- Carries one rotor motor on the open face of a housing at the end of a drone's arm, and closes that face.
- Motor: base 32 across, turning can 35 across, four M3 threads at 45° to the arm, one opposite pair on a 25 mm circle and the other on 19. The shaft end and its clip lie in the middle of the base.
- Housing, measured from the rotor axis with x outward: 36 wide, flat back at x -27, bowed front reaching x 19.5. M2.5 threads at x -22.5, y ±13.5 and at x 13.5, y ±15.
- Three motor leads of 1.5 mm come up from the arm at x -21.
- The arm tube's face lies 2 mm behind the housing's face.
- Load: about 12 N of thrust, 0.3 N m of torque, vibration to 133 Hz.
- Yearly need: 1,200.

Everything here is a hole in a flat sheet, and at 1,200 a year that means laser cutting with no further forming. The outline follows the housing, so the joint is flush all round.

I use 2 mm 6061. The motor base stiffens the middle, and the four M2.5 screws stand outside it. The heads of the outer pair clear the turning can by 0.3 mm in plan, so a driver gets past.

Motor screws come from behind through 3.2 mm holes. Button heads are 1.65 high and fit the 2 mm before the tube. A 10 mm opening in the middle keeps the sheet off the shaft's end and clip.

The leads pass through an 8 mm hole at x -21, which takes a bought rubber grommet with a 4 mm neck. That leaves 2 mm of metal to the back edge. The plate is anodised black.

CAD program (OpenSCAD, mm):

```openscad
// Motor plate.

$fn = 96;
eps = 0.01;

SIDES = [1, -1];

// close clearance holes
CLEAR_2_5 = 2.7;
CLEAR_3 = 3.2;
PLATE = 2;
WIRE_HOLE_X = -21;
MOTOR_GROMMET_D = 8;
POD_BACK = -27;
POD_SHOULDER = 15.5;
POD_TIP = 19.5;
POD_W = 36;
POD_CORNER = 5;
POD_TIP_CORNER = 2;
POD_SCREWS = [for (p = [[-22.5, 13.5], [13.5, 15]], side = SIDES) [p[0], side * p[1]]];
SHAFT_RELIEF_D = 10;
MOTOR_HOLES = [for (k = [0:3]) [25, 19][k % 2] / 2 * [cos(45 + 90 * k), sin(45 + 90 * k)]];

// radius of the bowed front, from its chord and rise
POD_BOW = POD_TIP - POD_SHOULDER;
POD_BOW_R = (pow(POD_W / 2, 2) + pow(POD_BOW, 2)) / (2 * POD_BOW);

module pod_outline() {
    back = POD_BACK + POD_CORNER;
    hull() {
        for (side = SIDES)
            translate([back, side * (POD_W / 2 - POD_CORNER)])
                circle(r = POD_CORNER);
        offset(r = POD_TIP_CORNER) offset(delta = -POD_TIP_CORNER)
            intersection() {
                translate([back, -POD_W / 2])
                    square([POD_TIP - back + 1, POD_W]);
                translate([POD_TIP - POD_BOW_R, 0])
                    circle(r = POD_BOW_R, $fn = 360);
            }
    }
}

module holes(places, d) {
    for (p = places)
        translate([p[0], p[1], -eps])
            cylinder(d = d, h = PLATE + 2 * eps);
}

difference() {
    linear_extrude(PLATE) pod_outline();
    holes(MOTOR_HOLES, CLEAR_3);
    holes(POD_SCREWS, CLEAR_2_5);
    holes([[0, 0]], SHAFT_RELIEF_D);
    holes([[WIRE_HOLE_X, 0]], MOTOR_GROMMET_D);
}
```
